- Stiffens a filter frame's top and bottom rails along both edges of the filters' track, and ties its uprights to them. The frame is on the intake of a ceiling air conditioner.
- Datum: middle of the frame's length, at the track's edge, on the rail's inner surface.
- Each rail is flat 1 mm steel, 1,311 mm long. It extends 21 mm outwards from the track's outer edge and 24 mm from its inner edge. Only the lower rail is open between them.
- End uprights leave 1,309 mm between them. Their 32 mm wide faces stand 1 mm outside the track's edge, and so does a 26 mm wide middle post. Uprights and post end 2.5 mm short of each rail's inner surface.
- At the lower outer edge a cover strip is held by four M4 thumb screws, at ±178.5 and ±535.5 mm along the frame and 10 mm out from the edge. They need threads here.
- Four filter seats are fixed to the same edge and carry two filters of about 0.5 kg each.
- Four edges per unit: 12,000 a year.

The rail needs an edge that resists bending and a face to which the uprights can be welded. An angle gives both. It is laser cut from 1 mm galvanised steel, folded once, spot welded into the frame and powder coated.

The 16 mm lip stands on the track's edge. Being 1 mm thick, it just meets the faces of the uprights and the post, and gives the spot welds their room. The 19 mm foot lies on the rail and stays inside the 21 mm available.

A length of 1,305 mm leaves 2 mm at each end, clear of the uprights' bends.

A thumb screw can't hold in 1 mm sheet, so the foot has four 5.4 mm holes for M4 clinch nuts. Their centres are 10 mm from the lip's outer face, which keeps the nuts clear of the bend. All four edges use the same piece; only the lower outer one gets nuts.

The model, in OpenSCAD:

```openscad
// Filter guide.

$fn = 96;

T = 1;
GUIDE_L = 1305;
GUIDE_LIP = 16;
GUIDE_FOOT = 19;
GUIDE_HOLE = 10;
COVER_SCREWS = [for (k = [-1.5, -0.5, 0.5, 1.5]) 357 * k];
COVER_NUT_HOLE = 5.4;
eps = 0.01;

// Points of an arc about c, from angle a0 to a1
function arc(c, r, a0, a1, n = $fn / 4) =
    [for (i = [0:n]) let (a = a0 + (a1 - a0) * i / n) c + r * [cos(a), sin(a)]];

module profile() {
    bend = [2 * T, 2 * T];
    polygon(concat(
        [[0, GUIDE_LIP]],
        arc(bend, 2 * T, 180, 270),
        [[GUIDE_FOOT, 0], [GUIDE_FOOT, T]],
        arc(bend, T, 270, 180),
        [[T, GUIDE_LIP]]
    ));
}

module guide() {
    rotate([90, 0, 90])
        linear_extrude(GUIDE_L, center = true)
            profile();
}

module holes() {
    for (x = COVER_SCREWS)
        translate([x, GUIDE_HOLE, -eps])
            cylinder(d = COVER_NUT_HOLE, h = T + 2 * eps);
}

difference() {
    guide();
    holes();
}
```
